In the wrist of a palletizing robot, a motor pinion drives the hollow input shaft of a reducer, and this part is the driven wheel on that shaft. The pinion has 22 teeth of module 1.5 and runs 54 mm from the shaft's axis. The shaft ends in a flange of 68 mm, 10 mm thick, with a 46 mm pilot that stands 8 mm above it; a vacuum hose passes through the middle. The flange has five M4 threads, 10 mm deep, on a 29 mm radius. There are 16 mm of height above the flange. The wheel sees up to 43 N m and 1,440 rpm in both directions, in grease. It must go on without any force through the reducer's small bearing; 200 a year are needed.

A centre distance of 54 mm with 22 teeth leaves 50 teeth for this wheel, on a 75 mm pitch circle. At 43 N m the teeth push with 1,150 N and reverse all day. I hob them in 16MnCr5, case-harden them and grind the wheel.

The height allows a 14 mm face with 2 mm to spare. A press fit would load the reducer's bearing, so the 46 mm bore only slips over the pilot. Five M4 screws on a 29 mm radius hold the wheel to the flange. At 5 kN each and a friction of 0.15 they carry 5 × 5,000 × 0.15 × 0.029 = 109 N m, two and a half times the need.

Their heads lie in 8 mm counterbores, 5 mm deep, to stay clear of the roof. Only 2.6 mm of metal is left between a counterbore and the tooth roots. Each screw therefore sits under a tooth, not under a gap.

The part in FreeCAD (millimetres):

```python
"""Wrist gear. The shaft's axis is z, and the wheel stands on the shaft's flange at z = -110; heights count from the wrist's pivot."""

import math
import FreeCAD as App
import Part
from FreeCAD import Vector

EDGE = 0.5
CLEAR = {3: 3.4, 4: 4.5, 5: 5.5, 6: 6.6, 8: 9, 10: 11, 12: 13.5, 16: 17.5, 20: 22, 24: 25}
HEAD = {3: 5.5, 4: 7, 5: 8.5, 6: 10, 8: 13, 10: 16, 12: 18, 16: 24, 20: 30}  # ISO 4762
UP = Vector(0, 0, 1)
WRIST_MODULE = 1.5
WRIST_TEETH = (22, 50)
WRIST_GEAR_Z = (-110, -96)
WRIST_GEAR_BORE = 46
WRIST_GEAR_SCREWS = (29, 5)
WRIST_GEAR_SUNK = 5


def polar(r, angle, z=0):
    return Vector(r * math.cos(math.radians(angle)), r * math.sin(math.radians(angle)), z)


def circle_of(r, count, z):
    return [polar(r, 360 * k / count, z) for k in range(count)]


def spur(module, teeth, z):
    """An involute spur gear of 20 degrees with a tooth on +x, thinned by a twentieth of the module.

    It takes enough teeth for the root to lie outside the base circle."""
    pitch, pressure = module * teeth / 2, math.radians(20)
    base, root, tip = pitch * math.cos(pressure), pitch - 1.25 * module, pitch + module

    def half(r):
        roll = math.acos(base / r)
        return math.degrees((math.pi / 2 - 0.05) / teeth + math.tan(pressure) - pressure - math.tan(roll) + roll)

    radii = [root + (tip - root) * share for share in (0, 0.4, 1)]
    edges = []
    for k in range(teeth):
        middle, following = 360 * k / teeth, 360 * (k + 1) / teeth
        rising = [polar(r, middle - half(r), z) for r in radii]
        falling = [polar(r, middle + half(r), z) for r in reversed(radii)]
        edges.append(Part.Arc(*rising).toShape())
        edges.append(Part.LineSegment(rising[-1], falling[0]).toShape())
        edges.append(Part.Arc(*falling).toShape())
        edges.append(Part.LineSegment(falling[-1], polar(root, following - half(root), z)).toShape())
    return Part.Face(Part.Wire(edges))


z0, z1 = WRIST_GEAR_Z
teeth = WRIST_TEETH[1]
tip = WRIST_MODULE * (teeth + 2) / 2
bore = WRIST_GEAR_BORE / 2

# The turned blank: its outer chamfers run on past the tips of the teeth
points = [
    (bore + EDGE, z0),
    (tip - EDGE, z0),
    (tip + EDGE, z0 + 2 * EDGE),
    (tip + EDGE, z1 - 2 * EDGE),
    (tip - EDGE, z1),
    (bore + EDGE, z1),
    (bore, z1 - EDGE),
    (bore, z0 + EDGE),
]
profile = Part.Face(Part.makePolygon([Vector(r, 0, z) for r, z in points + points[:1]]))
profile.rotate(Vector(0, 0, 0), UP, 180 / teeth)  # the seam falls between two teeth
blank = profile.revolve(Vector(0, 0, 0), UP, 360)

gear = spur(WRIST_MODULE, teeth, z0).extrude(UP * (z1 - z0)).common(blank)

# Counterbored screw holes
cuts = []
for p in circle_of(*WRIST_GEAR_SCREWS, z1):
    cuts.append(Part.makeCylinder((HEAD[4] + 1) / 2, WRIST_GEAR_SUNK + 1, p - UP * WRIST_GEAR_SUNK))
    cuts.append(Part.makeCylinder(CLEAR[4] / 2, z1 - z0 + 1, p - UP * (z1 - z0 + 1)))

result = gear.cut(cuts)
Part.show(result)
```
